- Carries the motion of a crank to the rear leg of a walking toy, one on each side; 400,000 a year.
- Distances outward are from the chassis wall.
- Front end: an eccentric 10.6 mm in diameter with 2.5 mm throw, free from 1.2 to 3.4. On its chassis side is a flange 12.6 mm across, from 0.2 to 1.2.
- Rear end: a pin of 4.4 mm on the leg, from 0.6 to 3.6, 10 mm above the leg's pivot.
- Axes 60.4 mm apart.
- Both legs' inner faces stand at 3.6 and close the space outward.
- Motion: 80 turns a minute, greased.
- Load: 20 N with the leg blocked and the crank square to the link. Near dead centre, a child's 25 N push on the paw, 40 mm below the pivot, puts 100 N of compression on it.

Compression decides this part. Acetal suits it, because the same moulding makes the bar and two bearings that run on plastic pins.

Between the eccentric's flange and the leg there are 2.4 mm, which leaves 1.8 mm of thickness with play on both sides. A bar of 1.8 mm all along would buckle sideways at about 64 N, even with its ends held square by the pins. So beyond the flange, from 6.9 mm on, the bar thickens toward the chassis to 2.6 mm. That raises the sideways limit to about 190 N with square ends. The play in the bores lowers it, toward 48 N if the ends could tilt freely, so it needs a test.

In its own plane the link is free to turn at both ends. With a width of 4.5 mm it buckles at π² × 2,700 × 19.7 / 60.4² = 144 N, above the 100 N asked.

The bores are 10.8 and 4.6 mm, 0.2 over their pins, with 1.5 mm of material round each. The rear eye is the full 2.6 mm thick; less the lead-ins of bore and pin, about 2.1 mm of that bears. The flange, the wall and the legs keep the link in place, so it has no clips or screws.

The part in CadQuery (millimetres):

```python
"""Side link. From the eccentric along +X to the rear leg; beyond the eccentric's flange, the bar and its eye are thicker toward the chassis.
Z = 0 is the outer face, 3.2 from the chassis wall, and Z runs toward the chassis. LINK_Y and HIP_HUB_Y count from the middle of the toy, where the wall's outside is at 18."""

import math
import cadquery as cq

CRANK = (0, 44.5)
HIP = (-60, 41.5)
LINK_RISE = 10
PIN_PLAY = 0.2
LINK_PIN_D = 4.4
ECCENTRIC_D = 10.6
LINK_Y = (19.4, 21.2)
HIP_HUB_Y = 18.6
LINK_W = 4.5
LINK_RIM = 1.5
LINK_L = round(math.hypot(CRANK[0] - HIP[0], HIP[1] + LINK_RISE - CRANK[1]), 1)


def axle_hole(z0, z1, d):
    """A bore along Z with a lead-in at each open end."""
    r, lead = d / 2, 0.2
    outline = [(0, z0), (r + lead, z0), (r, z0 + lead), (r, z1 - lead), (r + lead, z1), (0, z1)]
    return cq.Workplane("XZ").polyline(outline).close().revolve(360, (0, 0), (0, 1))


thick, spacer, ring = LINK_Y[1] - LINK_Y[0], LINK_Y[1] - HIP_HUB_Y, (ECCENTRIC_D + PIN_PLAY) / 2 + LINK_RIM
bar = cq.Workplane("XY").box(LINK_L, LINK_W, thick, centered=(False, True, False))
thick_bar = cq.Workplane("XY", origin=(ring, 0, 0)).box(LINK_L - ring, LINK_W, spacer, centered=(False, True, False))
eye = cq.Workplane("XY", origin=(LINK_L, 0, 0)).circle((LINK_PIN_D + PIN_PLAY) / 2 + LINK_RIM).extrude(spacer)

result = (
    cq.Workplane("XY")
    .circle(ring)
    .extrude(thick)
    .union(bar)
    .union(thick_bar)
    .union(eye)
    .cut(axle_hole(0, thick, ECCENTRIC_D + PIN_PLAY))
    .cut(axle_hole(0, spacer, LINK_PIN_D + PIN_PLAY).translate((LINK_L, 0, 0)))
)
```
